- Upper length of a gripper's clamping arm, which hangs from a slide bar.
- Datum: the bar's axis at the arm's inner face. The post's axis runs straight down, 17.5 mm outboard.
- Top: a steel head, 34.9 mm wide, ends 23 mm below the datum.
- Bottom: a 34.9 mm square tube goes on at 40 degrees from vertical, sideways to the bar. The two axes meet 290 mm down.
- Outboard: a second tube of that size lies against the post down to 249 mm.
- Nothing may stand inboard of the arm's inner face.
- Load: 633 N outward, 460 mm below the datum.
- Must be light. Two per gripper, 40 a year.

Its neighbours are 34.9 mm square, so the post takes that size and the walls meet at each weld. What remains to choose is the wall.

The worst place is just below the second tube, where the post is alone: 633 x 0.211 = 134 N m. With a 1.6 mm wall the section modulus is about 2,170 mm³, which gives 62 MPa in S355. That leaves room for the weld at the bend below, and the post weighs under half a kilogram.

It is sawn from stock tube, 267 mm long on its axis. The top is square. The bottom is cut at 20 degrees, half the bend, so that both tubes show the same outline at the joint and can be welded all round without a gusset.

The head above and the arm's solid foot below shut the tubes, and without a vent the hot air inside would blow through the last weld. So a 4 mm hole goes through one wall, halfway down the side toward which the lower tube leans and midway across it, where the load hardly stresses the wall.

The model, in build123d:

```python
"""Arm post, drawn upside down: z = 0 is its square top, 23 mm below the bar's axis, and z runs down the post's own axis. The next tube leans toward -x."""

import math
from build123d import *

TUBE_R = 3
ARM = 34.925
ARM_WALL = 1.6
ARM_HEAD_Z = (-23, 17)
CRANK_Z = -290
CRANK = 40
UP = (0, 0, 1)
RIGHT = (1, 0, 0)
BACK = (0, 1, 0)
STANDING = (Align.CENTER, Align.CENTER, Align.MIN)


def at(spot, z=UP, x=None):
    return Plane(origin=spot, x_dir=x or (RIGHT if abs(z[0]) < 0.5 else UP if abs(z[2]) < 1e-6 else BACK), z_dir=z).location


def rod(d, length, spot=(0, 0, 0), along=UP, mode=Mode.ADD):
    with Locations(at(spot, along)):
        Cylinder(d / 2, length, align=STANDING, mode=mode)


def bore(d, length, spot=(0, 0, 0), along=UP):
    rod(d, length, spot, along, Mode.SUBTRACT)


def drill(holes):
    for h in holes:
        spot, way = Vector(h.at), Vector(h.along)
        bore(h.d, h.depth + 0.5, spot - way * 0.5, h.along)
        if h.blind:
            bore(h.core, h.drilled, spot, h.along)
            with Locations(at(spot + way * h.drilled, h.along)):
                Cone(h.core / 2, 0, 0.3 * h.core, align=STANDING, mode=Mode.SUBTRACT)
        if h.sink:
            with Locations(at(spot, h.along)):
                Cone(h.sink / 2, 0, h.sink / 2, align=STANDING, mode=Mode.SUBTRACT)


def outline(points, plane=Plane.XY):
    """A closed figure; a third number rounds that corner."""
    with BuildSketch() as figure:
        with BuildLine():
            Polyline([p[:2] for p in points], close=True)
        make_face()
        for p in points:
            if len(p) > 2:
                fillet(figure.vertices().sort_by_distance((*p[:2], 0))[0], p[2])
    return plane * figure.sketch


def rounded(w, h, r, z0, z1, mode=Mode.ADD):
    extrude(outline([(-w / 2, -h / 2, r), (w / 2, -h / 2, r), (w / 2, h / 2, r), (-w / 2, h / 2, r)], Plane.XY.offset(z0)), z1 - z0, UP, mode=mode)


def square_tube(w, h, wall, length, start=0, end=0, r=TUBE_R):
    """Tube along z from 0; start and end are mitres that rise toward +x."""
    rounded(w, h, r, -w * bool(start), length + w * bool(end))
    rounded(w - 2 * wall, h - 2 * wall, max(r - wall, 0.1), -w, length + w, Mode.SUBTRACT)
    for z, mitre, keep in ((0, start, Keep.TOP), (length, end, Keep.BOTTOM)):
        if mitre:
            split(bisect_by=Plane((0, 0, z), z_dir=(-math.sin(math.radians(mitre)), 0, math.cos(math.radians(mitre)))), keep=keep)


w = ARM
h = ARM
wall = ARM_WALL
length = ARM_HEAD_Z[0] - CRANK_Z
start = 0
end = CRANK / 2
holes = ()
r = TUBE_R

with BuildPart() as tube:
    square_tube(w, h, wall, length, start, end, r)
    drill(holes)
    bore(4, wall + 1, (-w / 2 - 0.5, 0, length / 2), RIGHT)  # vent, through one wall only

result = tube.part
```
